We need the threaded ring that pulls a garden hose valve onto a toy's inlet. A split collar turns it by hand.

Measure from the pipe's sealing face toward the hose. The pipe ends in a 26 mm flange. On it lies a washer, 25.4 mm across and 2.4 thick when squeezed. The collar leaves a room 33.3 mm across from −2.8 to 10.8, then a lip of 27.8 mm bore that holds the ring in. Its outside is 37 mm. It has two opposite windows from 4.35 to 7.65, each 9.3 mm wide and starting 1.85 mm off the centre line: seen from the hose, the upper one to the right of it and the lower one to the left. The turning force goes through them.

The valve has a male 3/4 inch garden hose thread, 27 mm at 11.5 an inch. At 8 bar it pulls with about 400 N. 100,000 a year, always wet.

The thread is tightened wet, by hand, again and again, so the ring is acetal: slippery, tough and free of rust.

It is 33 mm across and 13.5 long, which fills the collar's room with little play. The inner 5.8 mm is a plain recess of 27.1 mm. It passes over the 26 mm flange and centres the washer, so the washer can't be caught in the thread. The remaining 7.7 mm is threaded, with a lead-in at the mouth: about three full turns, ample for 400 N.

Two keys, 3 by 9 mm, stand in the collar's windows and take the turning force. They stop 0.4 mm short of the collar's outside, so they don't catch fingers.

It is moulded upright and parted under the keys, then drilled and tapped. That keeps the mould simple; an unscrewing core is the alternative if tapping proves too slow.

The part in CadQuery (millimetres):

```python
"""Inlet nut. Its inner end is at z = 0, 2.8 mm behind the pipe's sealing face, and z points toward the hose.

INLET_FACE, COLLAR_END, NUT_START, NUT_END and NUT_KEY_ALONG count from the toy's middle, with the sealing face at 69.5.
"""

from math import radians, tan
import cadquery as cq

CORE_DRAFT = 0.6
HOSE_THREAD_D = 27
HOSE_DEPTH = 12.5
COLLAR_END = 82
COLLAR_D = 37
INLET_FACE = COLLAR_END - HOSE_DEPTH
NUT_START, NUT_END, NUT_D = INLET_FACE - 2.8, 80.2, 33
NUT_KEY_ALONG, NUT_KEY_ACROSS = (74, 77), (2, 11)  # its two keys show in the collar's windows
NUT_RECESS_D, NUT_RECESS = 27.1, 5.8  # unthreaded: it passes over the flange and centres the washer


def taper(length):
    """What a core or a peg loses in diameter over length."""
    return 2 * length * tan(radians(CORE_DRAFT))


def revolved(profile):
    """A profile of (r, z) turned about the z axis."""
    return cq.Workplane("XZ").polyline(profile).close().revolve(360, (0, 0, 0), (0, 1, 0))


length, (parting, key_end) = NUT_END - NUT_START, (x - NUT_START for x in NUT_KEY_ALONG)

body = revolved([
    (0, 0),
    ((NUT_D - taper(parting)) / 2, 0),
    (NUT_D / 2, parting),
    ((NUT_D - taper(length - parting)) / 2, length),
    (0, length),
])

key_x, key_width = sum(NUT_KEY_ACROSS) / 2, NUT_KEY_ACROSS[1] - NUT_KEY_ACROSS[0]
key_plane = cq.Workplane("XY", origin=(0, 0, parting))
keys = (
    key_plane.pushPoints([(key_x, COLLAR_D / 2), (-key_x, -COLLAR_D / 2)])
    .rect(key_width, COLLAR_D)
    .extrude(key_end - parting)
    .intersect(key_plane.circle((COLLAR_D - 0.8) / 2).extrude(key_end - parting))
)

hollow = revolved([
    (0, 0),
    ((NUT_RECESS_D + taper(NUT_RECESS)) / 2, 0),
    (NUT_RECESS_D / 2, NUT_RECESS),
    (HOSE_THREAD_D / 2, NUT_RECESS),
    (HOSE_THREAD_D / 2, length - 0.6),
    (HOSE_THREAD_D / 2 + 0.6, length),
    (0, length),
])

result = body.union(keys).cut(hollow)
```
